Where the seat of a garden chair rolls over at the front, two identical slats turn the corner, 800 a year. From the middle of the upper one's top face, which tilts 1 degree down forward, the lower one's top face is centred 44 mm ahead and 20.5 mm down, tilted 45 degrees; behind, a square-edged slat rising forward at 17 degrees has its top front edge 30 mm back and 1.3 mm up, and all gaps must stay between 5 and 10 mm. Both span 540 mm between mortises 30.2 wide, 10.2 thick and 19 deep, about 8 to 18 mm below the top face; an 18 mm rail carries the upper slat along its whole length against a percher's 1,300 N, while the lower has no support if someone kneels on it with 1,000 N.

Two square-edged slats of 44 × 18 would run into each other below the surface at this corner. I undercut both edges by 20 degrees, so the underside is about 31 wide. The gap between the pair is then about 6.5 mm at its narrowest, and the one behind about 7.5. Cutting both edges keeps one slat for both places.

The section is moulded in teak strip, sawn, and given routed tenons of 30 × 10, 18 long, with round edges and a 1 mm lead-in.

The upper slat passes its load straight to the rail. The lower one is the weak spot: 1,000 N square to its face gives 135 N m on about 1,890 mm³, or 71 MPa. That leaves little margin in teak and needs a test.

The model, in CadQuery:

```python
"""Front slat: x runs along it, and z up from the middle of its underside, so the middle of its top face is at z = 18."""

from math import radians, tan
import cadquery as cq

EASE = 2
SEAT_HALF = 270
SLAT_W = 44
UNDERCUT = 20  # of the edges of the two front slats, so that their gaps stay open round the nose
SEAT_T = 18
TENON_L, TENON_T, LEAD_IN = 18, 10, 1  # round-edged, to fill a routed mortise
SLAT_TENON_W = 30
SHOULDER = cq.Plane(origin=(SEAT_HALF, 0, TENON_T / 2), xDir=(0, 1, 0), normal=(1, 0, 0))  # of a seat board's right tenon, in the board


def tenons(width):
    """Both bare-faced tenons of a seat board, level with its underside."""
    tenon = (
        cq.Workplane(SHOULDER)
        .slot2D(width, TENON_T)
        .extrude(TENON_L)
        .faces(">X")
        .edges()
        .chamfer(LEAD_IN)
    )
    return [tenon, tenon.mirror("YZ")]


width = SLAT_W
tenon_width = SLAT_TENON_W
undercut = UNDERCUT

top, bottom = width / 2, width / 2 - SEAT_T * tan(radians(undercut))
strip = (
    cq.Workplane("YZ")
    .polyline([(-bottom, 0), (bottom, 0), (top, SEAT_T), (-top, SEAT_T)])
    .close()
    .extrude(SEAT_HALF, both=True)
    .edges("|X")
    .fillet(EASE)
)
for tenon in tenons(tenon_width):
    strip = strip.union(tenon)

result = strip
```
